A quadcopter's folding arm must click firmly into place at both ends of its 104-degree swing, and this sliding cam in the hinge makes it do so. It has to hold 0.18 N m at either end. Heights count from the lower hinge face, angles from the arm's centreline.

The cam slides on a fixed 4 mm pin in the arm's 9.1 mm bore and turns with the arm by four ribs at 68, 112, 248 and 292 degrees, up to 1.25 mm wide, their tips at radius 3.8. Below it a fixed PA6 cam has its face at 1.4 and two opposite lobes, 1.7 high, between radii 2.35 and 4.3. Their flanks rise at 38 degrees to 1.4, then at 17. They lie 52 degrees to either side of the centreline at the two ends of the swing. Above, a spring 7.2 mm across presses with 50 N when seated at 5.2, and with 90 N after 1.2 mm more travel. The hinge is greased; 80,000 a year.

The cam repeats the fixed cam's lobes, pointing down and set on the arm's centreline, so that the flanks meet alike at both ends of the swing. There 50 N at a mean radius of 3.3 mm on 38-degree ramps, with 9 degrees of friction, gives 50 x 3.3 x tan 47° = 0.18 N m.

Acetal slides well on PA6 and is moulded to shape. The disc is 8.8 mm across, which leaves it free in the bore, and 1.6 mm thick between the lobes' face and the spring's seat. The torque peaks near 0.25 N m at the top of the steep ramps; shared by four ribs it presses about 16 MPa on the slots, which acetal bears.

The slots are 1.36 mm wide at the face and follow the ribs' uneven spacing, so the cam cannot go in a quarter turn out. A 4.2 mm bore clears the pin, with a small lead-in on the lobed side.

CAD program (CadQuery, mm):

```python
"""Arm cam."""

import math
import cadquery as cq

DRAFT = 0.7
PLAY = 0.2
FOLD = 104
BORE_D = 9.2
PIN_D = 4
CHEEK_CAM_FACE = 1.4
ARM_CAM_D, ARM_CAM_T = 8.8, 1.6
SPLINES, SPLINE_R, SPLINE_W = (68, 112, 248, 292), 3.7, 1.4  # unevenly spaced, so that the cam cannot go in a quarter turn out
LOBE = [(50, 0), (19, 1.4), (1.5, 1.7)]  # half angle and height
LOBE_BEARING = LOBE[1][1] * (LOBE[0][0] - FOLD / 4) / (LOBE[0][0] - LOBE[1][0])  # the height at which the ramps bear at both ends of the fold
ARM_CAM_FACE = CHEEK_CAM_FACE + 2 * LOBE_BEARING
SPRING_Z = ARM_CAM_FACE + ARM_CAM_T


def sector(half, z):
    """A straight-sided sector, half an angle to each side of +x, at height z."""
    corners = ((1.5, -half), (8, -half), (8, half), (1.5, half))
    points = [cq.Vector(r * math.cos(math.radians(a)), r * math.sin(math.radians(a)), z) for r, a in corners]
    return cq.Wire.makePolygon(points, close=True)


def lobes(face, way):
    """Two pointed lobes with screw-shaped ramps, standing on a cam's face."""
    lobe = cq.Workplane(obj=cq.Solid.makeLoft([sector(half, face + way * height) for half, height in LOBE], True))
    ring = (
        cq.Workplane("XY", origin=(0, 0, face - 2))
        .circle(ARM_CAM_D / 2 - 0.1)
        .circle(PIN_D / 2 + 0.35)
        .extrude(4)
    )
    return lobe.union(lobe.rotate((0, 0, 0), (0, 0, 1), 180)).intersect(ring)


def make_arm_cam():
    bore_r, lead = (PIN_D + PLAY) / 2, 0.15
    face_r = ARM_CAM_D / 2 - ARM_CAM_T * math.tan(math.radians(DRAFT))
    cam = (
        cq.Workplane("XZ")
        .polyline([
            (bore_r + lead, ARM_CAM_FACE),
            (face_r, ARM_CAM_FACE),
            (ARM_CAM_D / 2, SPRING_Z),
            (bore_r, SPRING_Z),
            (bore_r, ARM_CAM_FACE + lead),
        ])
        .close()
        .revolve(360, (0, 0, 0), (0, 1, 0))
        .union(lobes(ARM_CAM_FACE, -1))
    )
    spline = (
        cq.Workplane("XY", origin=(0, 0, ARM_CAM_FACE))
        .center((SPLINE_R + BORE_D) / 2, 0)
        .rect(BORE_D - SPLINE_R, SPLINE_W - 0.04)
        .extrude(ARM_CAM_T, taper=DRAFT)
    )
    for angle in SPLINES:
        cam = cam.cut(spline.rotate((0, 0, 0), (0, 0, 1), angle))
    return cam


result = make_arm_cam()
```
